Between a robot's feet there is a notch that should glow purple when it speaks. Design the pane that fills it.

Measure from the middle of the soles, with z up and the front at -y. The surface round the notch is a drum of 46 mm radius at z = 0 that narrows upward by 1°, and the pane should continue it. The notch is open below, 16.5 mm high from the sole, and 26 mm wide at its top, widening downward by 1° a side. A 5 mm LED points at it from behind, its tip at y = -39.6 and its axis at z = 6. A sole plate inside has a rounded edge of 43.8 mm radius.

A decorative tongue in front is carried by the pane alone, on two 2.4 mm pegs at x = 0, z = 7 and 13. Fingers will pull at it. 5,000 a year.

Fingers pull on the tongue, and the pane carries it through two small holes. That calls for a tough clear plastic, so it is polycarbonate, tinted in the mass, because a printed tint would scratch.

It is a piece of the drum's own wall, 2 mm thick. The inner face at 44 mm radius clears the sole's edge by 0.2 mm and leaves about 4 mm to the LED's tip.

The sides follow the notch's 1° taper with 0.05 mm of play each, so the pane slides up from below and seats before the glue sets.

The two holes are 2.5 mm, which leaves 0.05 mm round each peg for glue. Two pegs also stop the tongue from turning. The mould is fed between the holes, where the tongue hides the mark.

The part in CadQuery (millimetres):

```python
"""Lamp window."""

import math
import cadquery as cq

WALL = 2
DRAFT = 1
DRUM_R = 46
WINDOW_W, WINDOW_TOP = 26, 16.5
TONGUE_PEGS = (7, 13)


def tan(angle):
    return math.tan(math.radians(angle))


def drum(inset=0, high=26):
    """The drafted drum between the feet."""
    r = DRUM_R - inset
    return (
        cq.Workplane("XZ")
        .polyline([(0, 0), (r, 0), (r - high * tan(DRAFT), high), (0, high)])
        .close()
        .revolve(360, (0, 0), (0, 1))
    )


high = WINDOW_TOP - 0.05
grow = 2 * high * tan(DRAFT)
window = (
    cq.Workplane("XY", origin=(0, -DRUM_R, 0))
    .rect(WINDOW_W - 0.1 + grow, 10 + grow)
    .workplane(offset=high)
    .rect(WINDOW_W - 0.1, 10)
    .loft(ruled=True)
)

pegs = (
    cq.Workplane("XZ", origin=(0, 3 - DRUM_R, 0))
    .pushPoints([(0, z) for z in TONGUE_PEGS])
    .circle(2.5 / 2)
    .extrude(4)
)

result = drum().cut(drum(WALL)).intersect(window).cut(pegs)
```
